The elbow link of a robot arm joins two drives whose axes don't meet. The first axis is y, through the origin. The second is parallel to x, at y = 0, z = 150.

- First drive, from −y: Ø90 spigot from y = −2.5 to 12; eight radial M4 at y = 5.5, 40° apart, gap centred 62° from +x toward +z. Its Ø85 hub reaches y = 39.
- Second drive, from +x: Ø80 spigot from x = 164.5 to 150; eight M3 at x = 156.5, 40° apart, gap centred on −z. Its Ø72 rear reaches x = 102, its cable ties 77.
- Spigots stop at their inner ends. The second drive's cover ring clamps on Ø88. The first drive's is clamped to the neighbouring link, and clears Ø98 by 0.4 mm all round as the joint turns.
- 3 mm gauge pins on the screw lines: from −x 51° toward −z, and from −z 10° toward −y.

Peak torques are 105 and 68 N m; sideways bending reaches about 110 N m. A cable passes inside. 1,000 a year.

The link must turn a right angle and climb 150 mm in a short distance, so its neck leans from one mouth to the other. Such a twisted hollow shape has no straight pull for a solid core. Investment casting in A356 makes it in one piece, and only the mouths are machined.

The wall is 3.5 mm. In the neck the section narrows to about 66 × 96 mm, and sideways bending would gather stress at the edges of that flat, curved tube. The wall therefore swells inward there, up to 8 mm, and the outside keeps its shape.

The seats of Ø90 and Ø80 lie in collars 4 mm thick. That gives the cover rings an Ø98 to clear and an Ø88 to clamp, and sinks the M4 and M3 heads flush. Lips of Ø86 and Ø76 stop the spigots; the first still passes the Ø85 hub, with 0.5 mm all round. Each collar has a 3 mm hole for the gauge.

CAD program (build123d, mm):

```python
"""Elbow."""

import math
from dataclasses import dataclass, replace
from functools import cache
from build123d import *

SHOULDER_HEIGHT, UPPER_ARM, ELBOW_OFFSET, FOREARM, FLANGE_REACH = 364, 390, 150, 426, 90
SHOULDER_ROWS = (  # y, z, y, z, half width
    (-61, -186, 61, -186, 61), (-61, -168, 61, -174, 61), (-61, -135, 60, -150, 61), (-64, -98, 61, -124, 61), (-30, -90, 81, -97, 59),
    (22, -86, 108, -57, 56), (38, -68, 121, 4, 57), (28, -61, 96, 60, 61), (13, -61, 34, 61, 61), (0, -61, 0, 61, 61))
UPPER_ARM_ROWS = (  # y, z, y, z, half width
    (-36, 61, -36, -61, 61), (-48, 61, -83, -61, 61), (-64, 61, -145, -38, 62), (-66, 75, -119, 32, 60), (-39, 104, -83, 103, 55),
    (28, 141, -70, 160, 56), (30, 209, -70, 229, 56), (33, 255, -78, 275, 54), (12, 278, -110, 314, 50), (-22, 296, -143, 348, 52),
    (-52, 328, -145, 406, 55), (-43, 339, -104, 442, 54), (-33, 339, -50, 441, 51), (-24, 339, -24, 441, 51))
ELBOW_ROWS = (  # x, y, z, x, y, z, half width, lean of the width
    (24, 12, 45, -24, 12, -45, 51, 62), (24, 24, 45, -24, 36, -45, 51, 62), (24, 40, 45, -28, 93, -51, 54, 62), (32, 47, 53, -7, 100, 7, 52, 62),
    (40, 24, 63, 23, 84, 59, 48, 59), (54, -15, 81, 45, 68, 88, 44, 60), (63, -43, 114, 59, 51, 120, 51, 57), (87, -53, 143, 78, 44, 157, 62, 41),
    (120, -50, 147, 113, 46, 154, 50, 16), (139, -46, 150, 139, 46, 150, 46, 0), (150, -46, 150, 150, 46, 150, 46, 0))
FOREARM_ROWS = (  # x, y, x, y, half width
    (-240, -46, -240, 46, 46), (-222, -46, -224, 46, 46), (-165, -39, -180, 42, 43), (-87, -36, -137, 48, 42), (-75, 14, -100, 82, 37),
    (-66, 78, -54, 130, 34), (-48, 94, 10, 154, 38), (-40, 84, 42, 143, 40), (-40, 72, 40, 96, 40), (-40, 57.5, 40, 57.5, 40))
THICK_WALL, THIN_WALL = 4, 3.5
CHEEKS = {"upper arm": (12, 0, 4.5), "elbow": (8, 1, 4)}
NECK_LEAN = 62
BASE_SPLIT, SHOULDER_SPLIT, ELBOW_SPLIT, FOREARM_SPLIT, WRIST_SPLIT, FLANGE_SPLIT = 160, -18, -6, 168, 54, -52
GAP, SCREW_LINE, SEAT_END = 3.5, 11.5, 18
COLLAR_WALL, LIP, LIP_LENGTH, LIP_TAPER = 4, 2, 2.5, 6
LEAD_IN = 0.5
SCREW_SINK = 0.1
INDEX_HOLE, INDEX_ANGLES = 3, ((0, 0), (104, 284), (129, 129 + NECK_LEAN), (350, 260), (240, 240), (240, 240))
WRIST = 84
WRIST_BARREL = 80
FLANGE = 78
CLEAR = {2: 2.4, 2.5: 2.9, 3: 3.4, 4: 4.5, 5: 5.5, 6: 6.6, 8: 9}
COUNTERSINK = 2.24  # ISO 10642, times the thread


@dataclass(eq=False)
class Size:
    """One size of joint module. z = 0 is the middle of the ring, and +z the output side."""

    name: int  # size of the strain wave gear
    seat: float  # diameter in the link's mouth
    collar_screw: float
    collar_angles: range  # they leave out the link's throat, and so clock the module
    gear: float  # bore of the housing, and outside of bearing plate, spacer and output bearing
    gear_circle: float  # of the bearing plate's and the output bearing's screws
    gear_screw: tuple  # thread, count
    gear_lengths: tuple  # of the screws of bearing plate, circular spline and output bearing
    spline: tuple
    spline_pilot: tuple  # diameter and length, on the side toward the cup's boss
    cup: float
    cup_length: float  # from its mounting face to the far face of the circular spline
    boss: tuple  # of the cup: outside, thickness, bore
    cup_circle: float
    cup_screw: tuple  # thread, length, count
    crown: float  # of the hub, where it passes the lip of its link
    hub_circle: float
    hub_screw: tuple  # thread, length, count
    hub_web: float  # under the heads of its screws
    set_screw: tuple  # thread and length, in the wave generator's hub; it takes the play out of the flat
    groove: tuple  # DIN 471, in front of the wave generator: diameter, width
    circlip: tuple  # DIN 471: thickness, lug, back, hole
    race: float  # pitch circle of the crossed rollers
    race_nose: float  # the inner ring stands out by this, and centres the hub
    race_z: float  # rear face of the crossed roller bearing
    race_width: float
    stator: float
    stack: float
    end_turn: float
    rotor: float
    bearing: tuple  # number, bore, outside, width
    seal: tuple  # outside, width
    tube: float
    v_ring: tuple  # form A: height, fitted width
    brake: tuple  # diameter, length, screw circle, thread, screw length
    pillar: float
    encoder: float
    board: tuple  # outside, hole
    lead_hole: float
    ahead: float = 0  # motor and gear lie further toward the output by this, in a housing and a hub of their own

    def __post_init__(self):
        self.label, self.race_z = f"{self.name} forward" if self.ahead else f"{self.name}", self.race_z + self.ahead
        self.shell = self.seat + 2 * (COLLAR_WALL + 2)
        self.journal, self.shaft_end, self.rotor_bore = self.bearing[1], self.bearing[1] - 1, self.bearing[1] + 3
        self.race_top = self.race_z + self.race_width
        self.hub_face = self.race_top + self.race_nose
        self.hub_seat = self.hub_face + self.hub_web
        self.hub_top = max(self.hub_seat, SEAT_END + self.ahead)
        self.cup_end = self.race_z - self.cup_length
        self.spline_top = self.cup_end + self.spline[3]
        self.generator_top = self.spline_top - 0.5 + 1.6 * self.set_screw[0]
        self.nose = self.generator_top + self.groove[1] + GROOVE_EDGE
        self.floor = self.cup_end - self.bearing[3] - self.seal[1]
        self.front_bearing = self.floor - PLATE_BOSS
        self.gear_grip = 1.5 * self.gear_screw[0] + 0.5
        self.plate_seat = self.floor - self.gear_grip + self.gear_lengths[0]
        self.spline_seat = self.cup_end - self.gear_grip + self.gear_lengths[1]
        self.race_seat = self.race_top - self.gear_screw[0]
        self.race_grip = self.race_z - self.race_seat + self.gear_lengths[2]
        self.stack_top = self.floor - 1 - self.end_turn
        self.stack_end = self.stack_top - self.stack
        self.wall = self.stack_end - self.end_turn - 1
        self.lead_z = self.wall + self.lead_hole / 2 + 0.3
        self.back = self.wall - self.bearing[3] - 2
        self.tail = max(self.stator + 7, self.brake[0])
        self.brake_grip = 1.5 * self.brake[3]
        self.brake_seat = self.back + self.brake_grip - self.brake[4]
        self.brake_end = self.back - self.brake[1]
        self.board_z = self.brake_end - self.pillar


PLATE_BOSS = 1
GROOVE_EDGE = 1.7  # of shaft beyond the circlip's groove, DIN 471
SIZE_25 = Size(25, seat=110, collar_screw=4, collar_angles=range(40, 321, 28), gear=90, gear_circle=81, gear_screw=(4, 16), gear_lengths=(12, 25, 20),
               spline=(85, 75, 16, 10), spline_pilot=(67, 3), cup=62, cup_length=34, boss=(40, 3, 20), cup_circle=30, cup_screw=(6, 12, 8),
               crown=99, hub_circle=55, hub_screw=(5, 16, 12), hub_web=8, set_screw=(4, 6), groove=(22.9, 1.3), circlip=(1.2, 4.4, 3, 2),
               race=68, race_nose=3, race_z=27, race_width=16, stator=70, stack=26, end_turn=4, rotor=42, bearing=(6805, 25, 37, 7),
               seal=(32, 4), tube=14, v_ring=(3, 4.5), brake=(71, 19, 65, 3, 12), pillar=6, encoder=34, board=(90, 18), lead_hole=6)
SIZE_20 = Size(20, seat=90, collar_screw=4, collar_angles=range(40, 321, 40), gear=76, gear_circle=68, gear_screw=(3, 16), gear_lengths=(12, 20, 16),
               spline=(70, 62, 16, 7.5), spline_pilot=(54, 3), cup=50, cup_length=29, boss=(32, 3, 16), cup_circle=24, cup_screw=(5, 10, 8),
               crown=85, hub_circle=44, hub_screw=(4, 12, 12), hub_web=6, set_screw=(3, 5), groove=(18, 1.3), circlip=(1.2, 3.9, 2.5, 2),
               race=56, race_nose=3, race_z=22, race_width=14, stator=60, stack=20, end_turn=4, rotor=35, bearing=(6804, 20, 32, 7),
               seal=(26, 4), tube=10, v_ring=(3, 4.5), brake=(58, 16, 52, 3, 12), pillar=6, encoder=34, board=(82, 16), lead_hole=6)
SIZE_17 = Size(17, seat=80, collar_screw=3, collar_angles=range(40, 321, 40), gear=66, gear_circle=58, gear_screw=(3, 8), gear_lengths=(8, 20, 16),
               spline=(60, 54, 16, 6.5), spline_pilot=(48, 2.5), cup=43, cup_length=26.5, boss=(27.2, 3, 10), cup_circle=19, cup_screw=(5, 10, 6),
               crown=75, hub_circle=37, hub_screw=(4, 12, 8), hub_web=6, set_screw=(3, 5), groove=(15.2, 1.1), circlip=(1, 3.7, 2.2, 1.7),
               race=48, race_nose=3, race_z=19.5, race_width=13, stator=50, stack=14, end_turn=4, rotor=30, bearing=(6803, 17, 26, 5),
               seal=(23, 3), tube=8, v_ring=(2, 3), brake=(58, 12, 52, 3, 12), pillar=6, encoder=34, board=(72, 14), lead_hole=6)
SIZE_14 = Size(14, seat=70, collar_screw=3, collar_angles=range(30, 331, 60), gear=56, gear_circle=48, gear_screw=(3, 8), gear_lengths=(8, 16, 16),
               spline=(50, 44, 8, 6), spline_pilot=(38, 2), cup=35, cup_length=23.5, boss=(23, 2.4, 11), cup_circle=17, cup_screw=(4, 8, 6),
               crown=63, hub_circle=28, hub_screw=(3, 8, 8), hub_web=2.5, set_screw=(3, 5), groove=(13.4, 1.1), circlip=(1, 3.5, 2.1, 1.7),
               race=38, race_nose=1.5, race_z=0, race_width=11, stator=42, stack=10, end_turn=3, rotor=26, bearing=(6802, 15, 24, 5),
               seal=(21, 3), tube=8, v_ring=(2, 3), brake=(47, 9, 41, 2.5, 10), pillar=6, encoder=24, board=(58, 12), lead_hole=4)
SIZE_14_FORWARD = replace(SIZE_14, ahead=4.5)  # for J5, where the forearm ends close behind the driver
LINKS = ("base", "shoulder", "upper arm", "elbow", "forearm", "wrist", "flange")
FLIP = Rot(180, 0, 0)


def frame(origin, x, z):
    return Plane(origin, x_dir=x, z_dir=z).location


def polar(radius, angle, z=0):
    return Vector(radius * math.cos(math.radians(angle)), radius * math.sin(math.radians(angle)), z)


NECK = polar(1, NECK_LEAN)
JOINTS = (
    (SIZE_25, Pos(0, 0, BASE_SPLIT) * Rot(0, 0, 90), Pos(0, 0, BASE_SPLIT - SHOULDER_HEIGHT) * Rot(0, 0, 90)),
    (SIZE_25, frame((0, SHOULDER_SPLIT, 0), (0, 0, -1), (0, -1, 0)), frame((0, SHOULDER_SPLIT, 0), (0, 0, 1), (0, -1, 0))),
    (SIZE_20, frame((0, ELBOW_SPLIT, UPPER_ARM), (0, 0, -1), (0, 1, 0)), frame((0, ELBOW_SPLIT, 0), (NECK.X, 0, NECK.Y), (0, 1, 0))),
    (SIZE_17, frame((FOREARM_SPLIT, 0, ELBOW_OFFSET), (0, 0, -1), (1, 0, 0)), frame((FOREARM_SPLIT - FOREARM, 0, 0), (0, 1, 0), (1, 0, 0))),
    (SIZE_14_FORWARD, frame((0, WRIST_SPLIT, 0), (-1, 0, 0), (0, -1, 0)), frame((0, WRIST_SPLIT, 0), (0, 0, 1), (0, -1, 0))),
    (SIZE_14, frame((0, 0, FLANGE_SPLIT), (0, -1, 0), (0, 0, -1)), frame((0, 0, FLANGE_SPLIT + FLANGE_REACH), (0, -1, 0), (0, 0, -1))),
)


def mouths(link):
    """Size and place of each mouth of a link, with z pointing into the link."""
    k = LINKS.index(link)
    return [(s, out) for s, _, out in JOINTS[max(k - 1, 0):k]] + [(s, home * FLIP) for s, home, _ in JOINTS[k:k + 1]]


def chamfered(corners):
    """Corners (diameter, z), each with a chamfer if a third number gives one."""
    points = []
    for k, (d, z, *cut) in enumerate(corners):
        for other in (corners[k - 1], corners[(k + 1) % len(corners)]) if cut else ():
            share = cut[0] / math.hypot((other[0] - d) / 2, other[1] - z)
            points.append((d + (other[0] - d) * share, z + (other[1] - z) * share))
        points += [] if cut else [(d, z)]
    return points


def half_section(corners):
    return Face(Wire.make_polygon([(d / 2, 0, z) for d, z in chamfered(corners)]))


def radial(angles, radius, z):
    """Places round a cylinder, with z pointing outward."""
    return [Rot(0, 0, a) * Pos(radius, 0, z) * Rot(0, 90, 0) for a in angles]


def sunk_hole(thread, depth):
    """A countersunk clearance hole whose head lies at z = 0, as a tool to subtract."""
    head, clear = COUNTERSINK * thread, CLEAR[thread]
    return Solid.revolve(half_section([(0, 0.5), (head + 1, 0.5), (clear, (clear - head) / 2), (clear, -depth), (0, -depth)]), 360, Axis.Z)


def spans(link):
    """The rows of a link as throat point, back point and half-width vector."""
    if link == "elbow":
        return [(Vector(r[:3]), Vector(r[3:6]), Vector(polar(r[6], r[7]).Y, 0, -polar(r[6], r[7]).X)) for r in ELBOW_ROWS]
    if link == "forearm":
        return [(Vector(a, b, 0), Vector(c, d, 0), Vector(0, 0, w)) for a, b, c, d, w in FOREARM_ROWS]
    return [(Vector(0, a, b), Vector(0, c, d), Vector(w, 0, 0)) for a, b, c, d, w in (SHOULDER_ROWS if link == "shoulder" else UPPER_ARM_ROWS)]


@cache
def oval(link, u):
    """The section at u, on the cubic B-spline that the rows steer."""
    rows = spans(link)
    last = len(rows) - 3
    knots, k = [0, 0, 0, *range(last + 1), last, last, last], min(max(int(u), 0), last - 1)
    near = rows[k:k + 4]
    for level in (1, 2, 3):
        for j in range(3, level - 1, -1):
            t = (u - knots[k + j]) / (knots[k + j + 4 - level] - knots[k + j])
            near[j] = [a * (1 - t) + b * t for a, b in zip(near[j - 1], near[j])]
    throat, back, side = near[3]
    return (throat + back) / 2, (throat - back) / 2, side


def skin_point(link, u, angle, depth=0):
    """A point that lies depth under the skin; angle 0 is on the throat side."""
    c, s = math.cos(math.radians(angle)), math.sin(math.radians(angle))
    before, here, after = (m + a * c + b * s for m, a, b in (oval(link, u + step) for step in (-1e-4, 0, 1e-4)))
    middle, a, b = oval(link, u)
    hand = math.copysign(1, a.cross(b).dot(oval(link, u + 1e-4)[0] - middle))
    return here + (after - before).normalized().cross(b * c - a * s).normalized() * depth * hand


def wall_point(link, u, angle, depth):
    """As skin_point; under the skin it moves in toward the middle where a cheek swells."""
    thickness, first, last = CHEEKS.get(link, (0, 0, 0))
    swell = math.sin(math.pi * (u - first) / (last - first)) ** 2 if depth > 0 and first < u < last else 0
    side = math.sin(math.radians(angle))
    return skin_point(link, u, angle, depth * (1 - swell * side ** 12)) - oval(link, u)[2].normalized() * thickness * swell * side ** 3


def skin_section(link, u, depth, flat):
    """The outline at u in four arcs; a flat one slides along the skin into the plane of its oval."""
    middle, a, b = oval(link, u)

    def point(angle):
        spot, way = wall_point(link, u, angle, depth), skin_point(link, u + 0.01, angle) - skin_point(link, u - 0.01, angle)
        return spot - way * flat * ((spot - middle).dot(a.cross(b)) / way.dot(a.cross(b)))

    def arc(start, count):
        step = 90 / count
        ways = [(point(end + step / 200) - point(end - step / 200)) * 100 for end in (start, start + 90)]
        return Edge.make_spline([point(start + step * i) for i in range(count + 1)], ways, parameters=list(range(count + 1)), scale=False)

    return Wire([arc(-45, 8), arc(45, 5), arc(135, 4), arc(225, 5)])


@cache
def body(link, depth=0, span=None, steps=None):
    """The solid that lies depth under a link's skin, lofted through its sections."""
    first, last = span or (0, len(spans(link)) - 3)
    steps = steps or 6 * last
    return Solid.make_loft([skin_section(link, first + (last - first) * k / steps, depth, flat=k in (0, steps)) for k in range(steps + 1)])


def wall_of(link):
    return THICK_WALL if link in ("shoulder", "upper arm") else THIN_WALL


def collar_section(s):
    """The machined seat in a link's mouth, with the lip that the module stops on."""
    outer, lip = s.seat + 2 * COLLAR_WALL, s.seat - 2 * LIP
    return [(s.seat, GAP, LEAD_IN), (outer, GAP), (outer, SEAT_END + LIP_LENGTH + LIP_TAPER), (lip, SEAT_END + LIP_LENGTH), (lip, SEAT_END), (s.seat, SEAT_END)]


def on_collar(link, k, angles, sink=0):
    """Places on the screw line of a link's mouth k, with z pointing outward."""
    s, mouth = mouths(link)[k]
    outer = {("forearm", 1): WRIST_BARREL, ("wrist", 0): WRIST_BARREL, ("wrist", 1): WRIST, ("flange", 0): FLANGE}.get((link, k), s.seat + 2 * COLLAR_WALL)
    return [mouth * p for p in radial(angles, outer / 2 - sink, SCREW_LINE)]


def collar_screws(link):
    """Size and place of the radial screws in each mouth of a link."""
    return [(s, on_collar(link, k, s.collar_angles, SCREW_SINK)) for k, (s, _) in enumerate(mouths(link))]


def index_holes(link):
    n = LINKS.index(link)
    angles = [out for _, out in INDEX_ANGLES[max(n - 1, 0):n]] + [-home for home, _ in INDEX_ANGLES[n:n + 1]]
    return [on_collar(link, k, [angle])[0] for k, angle in enumerate(angles)]


def collar_holes(link):
    index = Solid.make_cylinder(INDEX_HOLE / 2, 9, Plane.XY.offset(-8))
    return [p * sunk_hole(s.collar_screw, 8) for s, places in collar_screws(link) for p in places] + [p * index for p in index_holes(link)]


link = "elbow"

with BuildPart() as part:
    add(body(link))
    add(body(link, wall_of(link)), mode=Mode.SUBTRACT)
    for s, mouth in mouths(link):
        revolve(mouth * half_section(collar_section(s)), Axis(mouth))
    add(collar_holes(link), mode=Mode.SUBTRACT)

result = part.part
```
